On a wheeled unit that catches a conveyor's drips and scrapings, this is the end wall facing the conveyor's support. It stands on a flat deck between a front and a rear wall whose inner faces are 716 mm apart. Both of those walls have flanges at the top that turn inward, with their undersides 530 mm above the deck. All of them are stainless sheet, and the joints are permanent.

Two lugs, 40 mm wide and 6 mm thick, will be attached outside, 110 mm above the deck, 130 mm in front of the middle and 170 mm behind it. They hold the unit to the conveyor; allow 100 N on each when someone bumps it.

The inside is hosed out daily, and hands reach in over the edges. 20 a year.

Daily hosing and welded joints call for stainless 304. I take 2 mm sheet, thick enough to weld the 6 mm lugs to, and keep the wall free of holes so that no water comes through it.

The panel is 716 mm wide to fill the space between the walls. Each upright edge has a 20 mm flange folded inward, which lies flat against the neighbouring wall. The flanges stiffen the panel against a bump through the lugs and give the welds a lap instead of a bare edge.

It is 528 mm high, so it slips under the top flanges with 2 mm to spare.

Laser and brake make it without tooling. The cut edges are broken by 0.3 mm for the hands that reach in, and the surface is polished so that it rinses clean.

CAD program (CadQuery, mm):

```python
"""Box left.

z counts up from the floor, and the deck is at z = 140; y counts to the rear from the middle of the wall. The outer face is at x = 742, and the inside of the unit lies toward +x.
"""

import cadquery as cq

TALL_CASTOR = dict(wheel=75, tread=25, height=100, plate=70, holes=54, trail=30)
SKIN = 2
EDGE_BREAK = 0.3  # the chamfer on the sheet's cut edges
END_X, END_Y = (742, 1534), (190, 910)
END_TUBE = 30
END_PAD = (130, 100, 8)
END_BASE = TALL_CASTOR["height"] + END_PAD[2]
DECK_Z = END_BASE + END_TUBE + SKIN
BOX_TOP = 672
END_SIZE = (END_X[1] - END_X[0], END_Y[1] - END_Y[0])


def cross_wall(x, top):
    """A sheet across the unit, with a 20 mm flange folded toward +x at each end."""
    y = END_SIZE[1] / 2 - SKIN
    inner, outer = SKIN, 2 * SKIN  # bend radii
    return (
        cq.Workplane("XY", origin=(0, 0, DECK_Z))
        .moveTo(x + 20, y)
        .lineTo(x + outer, y)
        .tangentArcPoint((-outer, -outer))
        .lineTo(x, -y + outer)
        .tangentArcPoint((outer, -outer))
        .lineTo(x + 20, -y)
        .lineTo(x + 20, -y + SKIN)
        .lineTo(x + outer, -y + SKIN)
        .tangentArcPoint((-inner, inner))
        .lineTo(x + SKIN, y - outer)
        .tangentArcPoint((inner, inner))
        .lineTo(x + 20, y - SKIN)
        .close()
        .extrude(top - DECK_Z)
    )


wall = cross_wall(END_X[0], BOX_TOP - 2 * SKIN)

# the flanges' upright edges, and the long edges at top and bottom, which run on round the bends
result = wall.edges("(|Z and >X) or (|Y and (not >X))").chamfer(EDGE_BREAK)
```
